Under the nose of a 97 g toy quadcopter the flat belly has a window, 10 mm wide and 19 mm long, that needs a cover. Measured from the window's middle, with forward as minus, the flat runs from -12.9 mm, where the belly curves up to the nose, to a raised plate at +18.8 mm, and is 43 mm wide; ahead of about -2 mm it narrows with the nose, to 24 mm at its front edge. Two bosses of 3 mm diameter stand 1.4 mm down from the belly at 8 mm to each side and +6.5 mm, with pilot holes for 1.4 mm screws. Two 1.6 mm holes go through the 0.9 mm belly wall at 11 mm to each side and +13 mm, and two screw wells, also to be covered, open at 9 mm and -4.5 mm. The cover should carry on the nose's curve, hang no more than 5 mm below the belly, and slide over grass when the craft lands on it; 100,000 a year.

This is a shallow dish that covers the window and the screw wells and meets tall grass before the belly does. I mould it in ABS, with a floor 1.1 mm thick. It hangs 2.5 mm below the belly, and the screws' pan heads stand 1.2 mm lower, 3.7 mm in all, which is within the 5 mm. Below the rim its front slopes back as it goes down, so that the nose's curve runs on and grass is led under the dish.

The rim is blunt for its first 0.8 mm; a feather edge would fill badly and chip. At the front this leaves a low upright step, and a blade of grass can still catch there or on the screw heads, so try landings on grass with a printed cover before the mould is cut. Two 1.4 mm pegs stand 1.2 mm above the rim, go through the belly's holes and locate the cover. Two clearance holes of 1.6 mm take the screws, and the floor's inner face lies against the bosses, so the screws clamp solid plastic and don't bend the dish. Pegs and holes all stand in the direction in which the mould opens.

CAD program (build123d, mm):

```python
"""Chin cover, drawn in its place on the craft, with the nose toward -y.

The origin lies on the floor, under the middle of the rotors: the window's middle is at y = -36.5, and the belly's underside at z = 13.5.
"""

import math
from functools import cache
from build123d import *

CHIN_WALL = 1.1
DRAFT = 1.5
RIB_DRAFT = 0.7
BELLY_Z = 13.5
BOW_FROM_Y = -28
PEG_D = 1.4
CLEAR_D = 1.6
CHIN_PLAN = [(11.5, -49.5, 4), (18, -39, 8), (16, -19, 3)]
CHIN_Z, CHIN_SCREW, CHIN_PEG = 11, (8, -30), (11, -23.5)
CHIN_ROWS = [(BELLY_Z, 0.15, 0.2), (12.7, 0.25, 0.2), (11.7, 1.3, 1.6), (CHIN_Z, 2.6, 3.4)]  # z, inset, how far the front has drawn back
ON_FLOOR = (Align.CENTER, Align.CENTER, Align.MIN)


def lean(height, angle=DRAFT):
    return height * math.tan(math.radians(angle))


def both(half):
    """A whole plan from its right half."""
    return [*half, *[(-x, y, r) for x, y, r in reversed(half) if x]]


def outline(corners, z=0, inset=0):
    """The face within rounded corners at height z, its edges moved in by inset."""
    if sum(a[0] * b[1] - b[0] * a[1] for a, b in zip(corners, corners[1:] + corners[:1])) < 0:
        corners = corners[::-1]
    points, bends = [Vector(x, y, z) for x, y, _ in corners], []
    for k, (_, _, r) in enumerate(corners):
        come, go = (points[k] - points[k - 1]).normalized(), (points[(k + 1) % len(points)] - points[k]).normalized()
        turn = math.atan2(come.cross(go).Z, come.dot(go))
        inward = Vector(0, 0, 1).cross(come + go).normalized()
        corner, secant = points[k] + inward * inset / math.cos(turn / 2), 1 / math.cos(turn / 2)
        r = math.copysign(max(r - inset * math.copysign(1, turn), 0.3), turn) if r else 0
        reach = r * math.tan(turn / 2)
        bends.append((corner - come * reach, corner + inward * r * (secant - 1), corner + go * reach))
    with BuildLine() as rim:
        for before, (start, middle, end) in zip(bends[-1:] + bends, bends):
            Line(before[2], start)
            if (end - start).length > 1e-6:
                ThreePointArc(start, middle, end)
    return Face(Wire(rim.edges()))


def pin(d, z0, z1, at=(0, 0), angle=RIB_DRAFT):
    """A round of diameter d at z0 that narrows toward z1; a negative angle widens it."""
    radii = [(z0, d / 2), (z1, d / 2 - lean(abs(z1 - z0), angle))]
    (low, r0), (high, r1) = sorted(radii)
    with BuildPart() as solid:
        with Locations((*at, low)):
            Cone(r0, r1, high - low, align=ON_FLOOR) if angle else Cylinder(r0, high - low, align=ON_FLOOR)
    return solid.part


def mirrored(points):
    return [(side * x, y) for x, y in points for side in (1, -1)]


def chin_section(z, inset, back):
    return outline(both([(x, y + back * (y < BOW_FROM_Y) * (1 if y < -45 else 0.5), r) for x, y, r in CHIN_PLAN]), z, inset)


def chin_room(more=0):
    with BuildPart() as room:
        loft([chin_section(BELLY_Z + 0.4, 1.2 - more, 0.3), chin_section(CHIN_Z + CHIN_WALL - more, 3.1 - more, 3.2)], ruled=True)
    return room.part


@cache
def make_chin_cover():
    """The dish under the nose; its front carries on the belly's curve."""
    with BuildPart() as cover:
        loft([chin_section(*row) for row in CHIN_ROWS[:2]], ruled=True)  # a blunt rim for a feather edge
        loft([chin_section(*row) for row in CHIN_ROWS[1:]])
        add(chin_room(), mode=Mode.SUBTRACT)
        add([pin(PEG_D, BELLY_Z + 1.2, CHIN_Z + 0.5, at, -RIB_DRAFT) for at in mirrored([CHIN_PEG])])
        add([pin(CLEAR_D, 10, 13, at, 0) for at in mirrored([CHIN_SCREW])], mode=Mode.SUBTRACT)
    return cover.part


result = make_chin_cover()
```
